A fitter standing beside a pneumatic valve should see from the top of the actuator's pinion which way the disc lies, and this cap shows it. The pinion ends 20 mm above the actuator's top face, 19.8 mm in diameter with two flats 16 mm apart over its last 12 mm, the disc lying square to these flats; round its foot is a circlip 24.2 mm across, its top 3.2 mm above that face. A 9.95 mm shaft enters the pinion's end from above and carries a 16 mm clip 22.5 mm above the face, and a bracket leaves 54 mm between its legs and 30 mm of height; the place is dusty and hosed down at 0 to 60 °C, and we make 3,000 a year.

The cap carries no load beyond its own grip, so it is a PP moulding with walls of about 2 mm.

Two ribs on its cone point along the disc. They stand out 2.5 mm at the top and fade into the skirt, so the direction can be seen from the side, between the bracket's legs.

Inside, a boss has a socket with the pinion's two flats, so the cap can only sit with its ribs in line with the disc. Half a turn makes no difference to the reading. The last 3 mm of the socket is 0.09 mm undersize and grips; the mouth before it widens as a lead-in.

The roof rests on the pinion's end and is 2 mm thick, which puts the top 0.5 mm below the shaft's clip. A 12 mm hole lets the shaft through but not the 16 mm clip, so the cap can't work its way off. The skirt is 40 mm across and ends 4 mm above the actuator, 0.8 mm clear of the circlip.

The model, in CadQuery:

```python
"""Position cap, upright on the pinion's axis; z = 0 is the skirt's lower edge, 4 mm above the actuator's top face."""

from math import radians, sqrt, tan
import cadquery as cq

GRIP = 0.09  # interference of pushed-on mouldings
UPPER_BORE = 20
UPPER_D = UPPER_BORE - 0.2
PINION_FLATS = (16, 12)
POINTER_R, POINTER_H, POINTER_WALL = (20, 13), 18, 2
SHAFT_D = 9.95


def revolved(points):
    """Revolves (radius, height) points."""
    return cq.Workplane("XZ").polyline(points).close().revolve()


def outline(plane, r, half):
    """A circle with two flats, half from the centre."""
    x = sqrt(r**2 - half**2)
    return (
        plane.moveTo(-x, -half)
        .lineTo(x, -half)
        .threePointArc((r, 0), (x, half))
        .lineTo(-x, half)
        .threePointArc((-r, 0), (-x, -half))
        .close()
    )


def double_d(d, across, roof, depth):
    """A moulded socket that grips a shaft with two flats over its last 3 mm; the mouth is a lead-in."""
    r, half = (d - GRIP) / 2, (across - GRIP) / 2
    flare = (depth - 3) * tan(radians(3))
    plane = cq.Workplane("XY").workplane(offset=roof - 3)
    grip = outline(plane, r, half).extrude(3)
    start = outline(cq.Workplane("XY").workplane(offset=roof - 3), r, half)
    mouth = outline(start.workplane(offset=3 - depth), r + flare, half + flare).loft()
    return grip, mouth


def pointer_room():
    w = POINTER_WALL
    return revolved([(0, 0), (POINTER_R[0] - w, 0), (POINTER_R[0] - w - 0.2, 6.5), (POINTER_R[1] - 1, POINTER_H - w), (0, POINTER_H - w)])


roof = POINTER_H - POINTER_WALL
part = revolved([(0, 0), (POINTER_R[0], 0), (POINTER_R[0] - 0.2, 7.5), (POINTER_R[1], POINTER_H), (0, POINTER_H)])

# two ribs point along the disc
ribs = (
    cq.Workplane("XY")
    .workplane(offset=7.5)
    .rect(2.4, 2 * (POINTER_R[0] - 0.5))
    .workplane(offset=POINTER_H - 7.5)
    .rect(2, 2 * (POINTER_R[1] + 2.5))
    .loft()
)
boss = cq.Workplane("XY").workplane(offset=roof - 6).circle((UPPER_D + 3) / 2).extrude(6, taper=-1)
grip, mouth = double_d(UPPER_D, PINION_FLATS[0], roof, 6)

part = part.union(ribs).cut(pointer_room()).union(boss).cut(grip).cut(mouth)

result = part.faces(">Z").workplane(origin=(0, 0, 0)).hole(SHAFT_D + 2)
```
